- Lets a single 0.2 mL tube run in a centrifuge rotor hole made for 1.5 mL tubes. Eight go with each unit: 240,000 a year.
- Depths run along the hole from its seat face.
- Rotor hole: 11 mm across, opening to 12 mm at the seat; the seat's recess is 13.6 mm across. The hole's wall supports what hangs in it down to about 3 mm, then again on a ring from 9.4 to 14 mm on the outer side.
- Tube: outside is a 17° cone, 6.2 mm across at 0.7 mm above the seat face.
- The hole leans 36° from upright, its seat centred 18.5 mm from the axis. At 7000 rpm, 0.2 g of liquid 25 mm out pulls with 0.0002 × 0.025 × 733² = 2.7 N.
- Dropped in and lifted out by hand; washed in mild detergent or wiped with 70% ethanol.

A sleeve that hangs by a collar needs no fastening, since spinning pulls it down into its slanted hole. The collar is 13 mm across and 1.2 mm thick, so it rests on the seat round the 12 mm mouth and fits the 13.6 mm recess.

The body is 10.8 mm across under the collar, 0.1 mm clear of the hole all round, and tapers 0.6° a side for release from the mould. It is 11.5 mm long. That takes it about 2 mm past the start of the outer ring, which then backs its lower end; a sleeve under 9.4 mm would miss the ring.

Inside, a 17° cone backs the small tube's wall over 12.2 mm of length, with a 0.5 mm lead-in above. The bottom is open, 2.6 mm across, so wash water runs out.

Polypropylene stands detergent and ethanol. At 240,000 a year it is injection moulded, parted under the collar, with the bore's pin in the upper half.

CAD program (OpenSCAD, mm):

```openscad
// Small adapter.

$fn = 96;

TUBE_D = 10.8;
TUBE_RIM_D = 13;
TUBE_RIM_T = 1.2;

mouth = 6.2;
end = 6.2 - 2 * 12.2 * tan(8.5);
length = 11.5;

rotate_extrude()
    polygon([
        [mouth / 2 + 0.5, TUBE_RIM_T],
        [TUBE_RIM_D / 2, TUBE_RIM_T],
        [TUBE_RIM_D / 2, 0],
        [TUBE_D / 2, 0],
        [TUBE_D / 2 - length * tan(0.6), -length],
        [end / 2, -length],
        [mouth / 2, TUBE_RIM_T - 0.5]
    ]);
```
